- This is the left side of a rain hood on a steel switch box. It also carries one pivot of the swinging cover.
- Datum: side wall's outer face (distances outward), box back (x forward), pivot height (z up).
- Side wall: flat, but cut away in places ahead of x 52 and above z −5; rain must not enter there.
- Pivot: No. 10-32 thread-forming screw at x 79, z 0, driven from outside; washer head 9.8 mm.
- Cover flange: 0.5 to 1.7 mm out from the wall. Its top corner sweeps a 20 mm radius over the pivot and ends 26 mm behind it.
- Roof: top face at z +34.5, side edge 0.5 mm out, to be joined flush. Its lips' inner faces are at x 0 and 88.8, and reach 4.1 mm out.
- Load: about 9 N on the pivot with the cover propped open.
- 100,000 left-hand pieces a year.

The skirt has to touch the wall in one place and clear a moving flange in another, so it is stepped. Its lower rear area lies flat on the wall for spot welds. The rest stands 2.9 mm off, which leaves 1.2 mm outside the cover's flange. The step line drops toward the front, round the space that the flange's top corner sweeps.

It is pressed from 1.2 mm galvanised DX51D and painted after welding. The step is a ramp 5.4 mm wide, with rounded creases, so that the sheet is not drawn sharply.

A rounded shoulder of 3.6 mm radius brings the top edge flush to the roof for a laser seam, and a 0.6 mm deep dart stiffens it. The bottom edge is at z −24.5, so it laps the cut-away by 19.5 mm. A boss 1.5 mm high seats the pivot screw, with a 4.1 mm hole for its thread.

CAD program (FreeCAD, mm):

```python
"""Left skirt. Here the side wall's outer face is at y -87, outward is -y, and the pivot is at z 191.5; x is as in the brief."""

import math

import FreeCAD as App
import Part
from FreeCAD import Vector

T = 1.2
HALF = 87
ROOF_Z = 226
HOOD_FRONT = 90
REAR_LIP_Z = 208.5
SKIRT_Z = 167
STEP, RAMP, SHOULDER_R, DART_R, DART = 2.9, 5.4, 3.6, 4, 0.6
STEP_LINE = [(25, 206, 6), (45, 185, 10), (60, 181.5, 6), (64.5, 173, 6)]
HOOD_HALF = HALF + STEP + T
SEAM = HOOD_HALF - SHOULDER_R
PIVOT_X = 79
PIVOT_Z = 191.5
PIVOT_PILOT = 4.1
BOSS_D = 17
BOSS_TOP = 11
BOSS_H = 1.5
RUN = 0.2
X_AXIS = Vector(1, 0, 0)


def outline(*corners):
    """A closed wire from its rounded corners (x, y, r)."""
    points = [Vector(x, y, 0) for x, y, r in corners]
    arcs = []
    for i, point in enumerate(points):
        r = corners[i][2]
        to_last = (points[i - 1] - point).normalize()
        to_next = (points[(i + 1) % len(points)] - point).normalize()
        half_angle = to_last.getAngle(to_next) / 2
        reach = r / math.tan(half_angle)
        middle = (to_last + to_next).normalize() * (r / math.sin(half_angle) - r)
        arcs.append(Part.Arc(point + to_last * reach, point + middle, point + to_next * reach))
    edges = []
    for arc, following in zip(arcs, arcs[1:] + arcs[:1]):
        edges.append(arc.toShape())
        edges.append(Part.LineSegment(arc.EndPoint, following.StartPoint).toShape())
    return Part.Wire(edges)


def skirt_form(inset):
    """All that lies behind the left skirt's outer face (inset 0) or its inner face (inset T)."""
    face, low = inset - HOOD_HALF, SKIRT_Z - 15
    top = ROOF_Z - inset
    form = Part.makeBox(HOOD_FRONT + 10, 15, top - SKIRT_Z + 5, Vector(-5, face, SKIRT_Z - 5))
    shoulder = [
        e for e in form.Edges if e.BoundBox.ZMin > top - 0.1 and e.BoundBox.YMax < face + 0.1
    ]
    form = form.makeFillet(SHOULDER_R - inset, shoulder)

    step = outline((-15, low, 6), (STEP_LINE[-1][0], low, 6), *STEP_LINE[::-1], (-15, STEP_LINE[0][1], 6))
    rim = step.makeOffset2D(RAMP / 2).Wires[0]
    floor = step.makeOffset2D(-RAMP / 2).Wires[0].translated(Vector(0, 0, -STEP))
    recess = Part.makeLoft([rim, floor], True, True)
    form = form.cut(recess.rotated(Vector(), X_AXIS, 90).translated(Vector(0, face, 0)))

    boss = Part.makeCone(
        BOSS_D / 2, BOSS_TOP / 2, BOSS_H, Vector(PIVOT_X, face, PIVOT_Z), Vector(0, -1, 0)
    )
    form = form.fuse(boss)

    creases = App.BoundBox(
        -4.9, -HOOD_HALF - 10, SKIRT_Z - 4.9, HOOD_FRONT, 0, REAR_LIP_Z + 2
    )
    form = form.makeFillet(
        3,
        [e for e in form.Edges if e.BoundBox.YLength < 0.01 and creases.isInside(e.CenterOfMass)],
    )

    # stiffening dart
    dart = Part.makeCylinder(
        DART_R + inset, 4 * SHOULDER_R, Vector(0, DART - DART_R - SHOULDER_R, -2 * SHOULDER_R)
    )
    dart = dart.rotated(Vector(), X_AXIS, -45)
    return form.cut(dart.translated(Vector(HOOD_FRONT / 2, -SEAM, ROOF_Z - SHOULDER_R)))


front = HOOD_FRONT - T - RUN
skirt = Part.makeBox(front - RUN, 10, ROOF_Z - SKIRT_Z, Vector(RUN, -HALF - 10, SKIRT_Z))
skirt = skirt.makeFillet(
    T / 2,
    [e for e in skirt.Edges if e.BoundBox.ZMax < SKIRT_Z + 0.1 and e.BoundBox.YLength > 1],
)
# the shoulder ends at the seam
skirt = skirt.cut(
    Part.makeBox(
        2 * HOOD_FRONT, 2 * SEAM, SHOULDER_R, Vector(-HOOD_FRONT, -SEAM, ROOF_Z - SHOULDER_R)
    )
)
skirt = skirt.common(skirt_form(0)).cut(skirt_form(T))
skirt = skirt.cut(
    Part.makeCylinder(PIVOT_PILOT / 2, 10, Vector(PIVOT_X, -HALF, PIVOT_Z), Vector(0, -1, 0))
)

result = skirt.removeSplitter()
Part.show(result)
```
